Design one disc of the double wheel that turns a rubber track round at its front end. Two such discs sit on one live axle, either side of a fixed hub.

All distances are from the track's middle. The track runs on a 170 mm diameter. Its guide horns reach 28 mm out, and its edge lies at 75. The hub is 57 mm in diameter and ends at 38; a seal sits in its mouth. A sleeve, 28 mm in diameter, turns with the axle and ends at 39: your disc is clamped against it. The axle is 20 mm thick and ends at 50.5; at one of its two ends, the last 7 mm have two spanner flats, 17 mm apart. An M10 bolt with a 28 × 4 mm washer clamps the disc from outside, and the disc must be held still while that is tightened.

Load is up to 4.5 kN a disc, at 140 rpm, in mud and grit, which must find a way out. Yearly need: 400.

A round part with a true bore and rim is turned, and 6061 aluminium keeps it light and takes black anodising against the mud.

The rim runs from 30 to 68 mm, which leaves 2 mm to the horns. It is 8 mm thick, and a 19 mm web joins it to the middle. A recess 59 mm wide reaches 4 mm over the hub's end with 1 mm of gap, and so shields the seal from grit.

The 20 mm bore is 12 mm long, from the sleeve to the washer's seat at 51. That seat stands 0.5 mm beyond the axle's end, so the bolt clamps the disc and not the axle. At 4.5 kN the bore bears about 20 MPa. Where a flat of the axle faces the load, only 3.9 mm of the bore's length has a fully round axle in it, and bears 58 MPa at most; 6061-T6 yields at 240.

Six 30 mm windows let mud out and save some 0.2 kg; 23 mm of web stays between them. Six blind 8 mm holes on a 42 mm circle take a pin spanner.

CAD program (build123d, mm):

```python
"""Idler."""

import math
from build123d import *

def polar(centre, radius, degrees):
    return centre[0] + radius * math.cos(math.radians(degrees)), centre[1] + radius * math.sin(math.radians(degrees))


def ring_of(circle_d, count, start=0):
    return [polar((0, 0), circle_d / 2, start + 360 * k / count) for k in range(count)]


IDLER_D = 170
WHEEL_IN, WHEEL_SEAT, WHEEL_WEB, WHEEL_OUT = 30, 51, 53, 68  # a disc's faces, from the middle of the track
LABYRINTH, LABYRINTH_GAP = 4, 1  # each disc reaches over the end of its hub
AXLE_D = 20
AXLE_SHOULDER = 14.5
HUB_OVER = 9.5
WHEEL_SET = dict(d=AXLE_D, od=47, w=14, land=28.6, groove=49.5, hub=57, collar=60)
PIN_HOLE, PIN_CIRCLE, PIN_DEPTH, IDLER_WINDOW, IDLER_CIRCLE = 8, 42, 6, 30, 106  # six of each; the blind ones take a pin spanner
LOW = (Align.CENTER, Align.CENTER, Align.MIN)


def disc(d, z0, z1, at=((0, 0),), mode=Mode.ADD):
    with Locations(*[(x, y, z0) for x, y in at]):
        Cylinder(d / 2, z1 - z0, align=LOW, mode=mode)


def bore(d, z0, z1, at=((0, 0),)):
    disc(d, z0, z1, at, Mode.SUBTRACT)


def rims(builder, *places):
    """The circular edges about the axis at each (diameter, z)."""
    return [e for e in builder.edges().filter_by(GeomType.CIRCLE) for d, z in places
            if abs(2 * e.radius - d) < 1e-3 and (e.arc_center - Vector(0, 0, z)).length < 1e-3]


def bearing_face(size):
    return AXLE_SHOULDER + size["w"]


def hub_half(size):
    return bearing_face(size) + HUB_OVER


od = IDLER_D
size = WHEEL_SET
centre_d = 64
windows = True

dish, web, floor = od - 16, hub_half(size) - LABYRINTH, hub_half(size) + LABYRINTH_GAP
with BuildPart() as p:
    disc(od, WHEEL_IN, WHEEL_OUT)
    bore(dish, WHEEL_IN, web)
    bore(size["hub"] + 2 * LABYRINTH_GAP, web, floor)
    bore(AXLE_D, floor, WHEEL_SEAT)
    bore(centre_d, WHEEL_SEAT, WHEEL_WEB)
    bore(dish, WHEEL_WEB, WHEEL_OUT)
    chamfer(rims(p, *((d, z) for d in (od, dish) for z in (WHEEL_IN, WHEEL_OUT))), 1.5)
    chamfer(rims(p, (AXLE_D, floor)), 0.6)
    bore(PIN_HOLE, WHEEL_SEAT - PIN_DEPTH, WHEEL_SEAT, ring_of(PIN_CIRCLE, 6))
    if windows:
        bore(IDLER_WINDOW, web, WHEEL_WEB, ring_of(IDLER_CIRCLE, 6))

result = p.part
```
